This is the left cheek of a camera drone's nose. It joins the two frame plates, holds one side of the camera and takes frontal knocks: 100 N rearward at its foremost point, at mid-height.

Datum: the inner face, midway between the plates; u runs aft, w up.

- Plates: 3 mm thick, inner faces at w ±11.5. Front ends at u 3.4 (upper) and 4.1 (lower). M2 screws come through them at u 6.9 and 12.1, 1.75 mm out from the inner face, with 3 mm of thread to engage.
- Camera: lies against the inner face, with two M2 threaded holes 6 mm apart. The lower is the pivot, at u 0.6, w -1.9. The upper stands straight above it when level and swings aft by 35° as the camera tilts up. Screw heads are 3.8 across and 2 high.
- Lens: reaches 15.2 mm ahead of the pivot.
- A propeller duct passes 4.5 mm out from the inner face.

Yearly need: 2,000.

A ring is the natural bumper here, so the front is an arc of 14.5 mm radius. Centred at u 0 it would reach only about as far as the lens: at level tilt the glass would stand 0.1 mm ahead of it, and a flat post that comes in between the propeller ducts would strike the lens before the ring. So the arc stands 1 mm further forward on straight sides, together with the front of the eye, the slots and the notches, and the ring leads the glass by 0.9 mm.

I mill it from 7075-T6, 3.5 mm thick, which leaves 1 mm to the duct. Shoulders bear on the plates' front ends, so the knock does not rely on the screws. Small cutter reliefs let the square plate ends seat. The front band is 2.6 mm deep. As a plain ring it would see 0.318 × 100 × 13.2 = 420 N·mm; the 1 mm straight sides raise this by about 3%, to 431 N·mm, about 149 MPa at a shallow notch in its outer face, against a yield of about 480.

The camera web is only 1.4 mm thick, so the 2 mm screw heads sit 0.1 mm below the outer face. It has a round pivot hole and a curved slot of 6 mm radius whose ends are the tilt stops. Two fingers, 3.7 mm deep, run aft along the plates and take the tapped holes. Slots through the ring save mass and leave 1.2 mm walls.

The model, in FreeCAD:

```python
"""Nose cage left, lying on its inner face: x is u, y is w, and z runs outward."""

import math

import FreeCAD as App
import Part
from FreeCAD import Vector

M2 = 2
M2_CLEAR = 2.2
BUTTON_H = 1.3
PLATE_T, PLATE_GAP = 3, 23
DUCT_HUB_T, DUCT_SPOTFACE = 3.5, 0.5
BOTTOM_Z = BUTTON_H + DUCT_HUB_T - DUCT_SPOTFACE  # the craft stands on its motor screws
DECK_Z = BOTTOM_Z + PLATE_T
MID_Z = DECK_Z + PLATE_GAP / 2
CAGE_T = 3.5
NOSE_SCREWS_Y = (-39.5, -34.3)
TOP_FRONT = -43
WINDOW_R = 1.4
BOTTOM_FRONT = -42.3
SEAT_W, CAGE_R, FINGER_W, FINGER_RAKE, FINGER_TIP_R = PLATE_GAP / 2, PLATE_GAP / 2 + PLATE_T, 7.8, 1.7, 0.5
CUTTER_R, RIM_WALL, EDGE_BREAK = 0.8, 1.2, 0.4
NOSE_Y, NOSE_FINGER_U = -46.4, 16.2
NOSE_RING_U = -1  # centre of the outer arc, which leads the camera's glass at level tilt
EYE_U, EYE_R, EYE_STEP_U, EYE_BLEND = -3.5, 9.4, (2.6, 5.2), 4
NOSE_SLOT_U = -0.3
NOTCH_ANGLES, NOTCH_R, NOTCH_WIDE, NOTCH_NARROW, NOTCH_DEPTH = (135, 180, 225), 12.5, 5.4, 2.2, 0.9
WEB_T, WEB_FILLET, WEB_BLEND = 1.4, 1, 2
WEB_FRONT = [(-0.6, 12), (-1.6, 6), (-7.2, 0.9), (-4, -2.6), (-4.2, -12)]
WEB_REAR = [(4.8, -12), (4.8, -4), (7.2, 3.6), (5.3, 6.4), (5.3, 12)]
SPARE_SLOT = ((-3.5, 0.7), (-0.9, 0.7))
PIVOT_Y, PIVOT_Z, CAMERA_PITCH = -45.8, 16.9, 6
TILT_RANGE = (0, 35)
SIDES = (1, -1)
UP = Vector(0, 0, 1)


def polyline(*points):
    return Part.makePolygon([Vector(*p) for p in points]).Edges


def fillet_polyline(*points, radius):
    """Edges of an open polyline with its inner corners rounded."""
    points = [Vector(*p) for p in points]
    edges = []
    start = points[0]
    for before, corner, after in zip(points, points[1:], points[2:]):
        back = (before - corner).normalize()
        ahead = (after - corner).normalize()
        half = back.getAngle(ahead) / 2
        reach = radius / math.tan(half)
        first, last = corner + back * reach, corner + ahead * reach
        middle = corner + (back + ahead).normalize() * (radius / math.sin(half) - radius)
        edges.append(Part.LineSegment(start, first).toShape())
        edges.append(Part.Arc(first, middle, last).toShape())
        start = last
    edges.append(Part.LineSegment(start, points[-1]).toShape())
    return edges


def center_arc(center, radius, start, end):
    return Part.makeCircle(radius, Vector(*center), UP, start, end)


def make_face(edges):
    return Part.Face(Part.Wire(Part.sortEdges(edges)[0]))


def cutter_reach(face, radius):
    """What a cutter of that radius clears of a pocket."""
    return face.makeOffset2D(-radius, join=2).makeOffset2D(radius)


NOSE_STEPS = (TOP_FRONT - NOSE_Y, BOTTOM_FRONT - NOSE_Y)
NOSE_TAPS = [(y - NOSE_Y, side) for y in NOSE_SCREWS_Y for side in SIDES]
PIVOT = (PIVOT_Y - NOSE_Y, PIVOT_Z - MID_Z)


def seat_reliefs(steps, way):
    """Cutter reliefs that let the plates' square ends into the cage's steps."""
    reach = CUTTER_R * 0.68
    return [Part.makeCylinder(CUTTER_R, CAGE_T, Vector(u + way * reach, side * (SEAT_W + reach), 0)) for u, side in zip(steps, SIDES)]


def tapped_holes(taps):
    return [Part.makeCylinder(M2 / 2, SEAT_W - FINGER_W + 0.5, Vector(u, side * SEAT_W, CAGE_T / 2), Vector(0, -side, 0)) for u, side in taps]


def nose_eye():
    """The opening inside the nose ring, run out aft past the fingers."""
    edges = [center_arc((EYE_U, 0), EYE_R, 90, 270), center_arc((NOSE_FINGER_U, 0), FINGER_W, -90, 90)]
    for s in SIDES:
        edges += fillet_polyline((EYE_U, s * EYE_R), (EYE_STEP_U[0], s * EYE_R), (EYE_STEP_U[1], s * FINGER_W), (NOSE_FINGER_U, s * FINGER_W), radius=EYE_BLEND)
    return make_face(edges)


def nose_blank():
    edges = [center_arc((NOSE_RING_U, 0), CAGE_R, 90, 270)]
    for step, s in zip(NOSE_STEPS, SIDES):
        tip = (NOSE_FINGER_U - FINGER_RAKE, s * FINGER_W)
        edges += polyline((NOSE_RING_U, s * CAGE_R), (step, s * CAGE_R), (step, s * SEAT_W))
        edges += fillet_polyline((step, s * SEAT_W), (NOSE_FINGER_U, s * SEAT_W), tip, radius=FINGER_TIP_R)
        edges += polyline(tip, (NOSE_FINGER_U - FINGER_RAKE, 0))
    blank = make_face(edges).extrude(UP * CAGE_T)
    for relief in seat_reliefs(NOSE_STEPS, 1):
        blank = blank.cut(relief)
    return blank


def web_openings():
    """What is open ahead of and behind the camera web."""
    openings = []
    for edge, far in ((WEB_FRONT, -2 * CAGE_R), (WEB_REAR, 2 * CAGE_R)):
        edges = fillet_polyline(*edge, radius=WEB_BLEND)
        edges += polyline(edge[-1], (far, edge[-1][1]), (far, edge[0][1]), edge[0])
        opening = make_face(edges).common(nose_eye()).Faces[0]
        openings.append(cutter_reach(opening, WINDOW_R))
    return openings


def nose_slots():
    inset = RIM_WALL + CUTTER_R
    outer_r, inner_r = CAGE_R - inset, EYE_R + inset
    end_u = NOSE_SLOT_U - CUTTER_R
    end_w = math.sqrt(outer_r**2 - (end_u - NOSE_RING_U) ** 2)
    # the two arcs cross at the slot's thin end
    tip_u = (outer_r**2 - inner_r**2 - NOSE_RING_U**2 + EYE_U**2) / (2 * (EYE_U - NOSE_RING_U))
    tip_w = math.sqrt(outer_r**2 - (tip_u - NOSE_RING_U) ** 2)
    outer_start = math.degrees(math.atan2(end_w, end_u - NOSE_RING_U))
    outer_end = math.degrees(math.atan2(tip_w, tip_u - NOSE_RING_U))
    inner_end = math.degrees(math.atan2(tip_w, tip_u - EYE_U))
    edges = [
        center_arc((NOSE_RING_U, 0), outer_r, outer_start, outer_end),
        center_arc((EYE_U, 0), inner_r, 90, inner_end),
    ]
    edges += polyline((EYE_U, inner_r), (end_u, inner_r), (end_u, end_w))
    slot = make_face(edges).makeOffset2D(CUTTER_R)
    return [slot, slot.mirror(Vector(0, 0, 0), Vector(0, 1, 0))]


def camera_slots():
    r = M2_CLEAR / 2
    start, end = 90 - TILT_RANGE[1], 90 - TILT_RANGE[0]
    edges = [center_arc(PIVOT, CAMERA_PITCH - r, start, end), center_arc(PIVOT, CAMERA_PITCH + r, start, end)]
    for angle, cap in ((start, start - 180), (end, end)):
        a = math.radians(angle)
        center = (PIVOT[0] + CAMERA_PITCH * math.cos(a), PIVOT[1] + CAMERA_PITCH * math.sin(a))
        edges.append(center_arc(center, r, cap, cap + 180))
    swing = make_face(edges)

    (u0, w), (u1, _) = SPARE_SLOT
    edges = [center_arc((u0, w), r, 90, 270), center_arc((u1, w), r, -90, 90)]
    for s in SIDES:
        edges += polyline((u0, w + s * r), (u1, w + s * r))
    return [swing, make_face(edges)]


def nose_notches():
    far = CAGE_R + 2
    notch = make_face(
        fillet_polyline(
            (far, 0),
            (far, NOTCH_WIDE / 2),
            (NOTCH_R, NOTCH_NARROW / 2),
            (NOTCH_R, -NOTCH_NARROW / 2),
            (far, -NOTCH_WIDE / 2),
            (far, 0),
            radius=CUTTER_R,
        )
    )
    return [notch.rotated(Vector(0, 0, 0), UP, angle) for angle in NOTCH_ANGLES]


def make_nose_cage_left():
    recess = nose_eye().translated(UP * WEB_T).extrude(UP * CAGE_T)
    recess = recess.makeFillet(WEB_FILLET, [e for e in recess.Edges if e.BoundBox.ZMax < WEB_T + 0.01])

    cage = nose_blank()
    bumper = [
        e
        for e in cage.Edges
        if e.BoundBox.ZMin > CAGE_T - 0.01 and (e.CenterOfMass.x < 0 or abs(e.CenterOfMass.y) > CAGE_R - 0.1)
    ]
    cage = cage.makeChamfer(EDGE_BREAK, bumper)
    for opening in web_openings() + nose_slots() + camera_slots():
        cage = cage.cut(opening.extrude(UP * CAGE_T))
    cage = cage.cut(recess)
    for notch in nose_notches():
        cage = cage.cut(notch.translated(Vector(NOSE_RING_U, 0, CAGE_T)).extrude(UP * -NOTCH_DEPTH))
    cage = cage.cut(Part.makeCylinder(M2_CLEAR / 2, CAGE_T, Vector(*PIVOT)))
    for hole in tapped_holes(NOSE_TAPS):
        cage = cage.cut(hole)
    return cage.removeSplitter()


result = make_nose_cage_left()
Part.show(result)
```
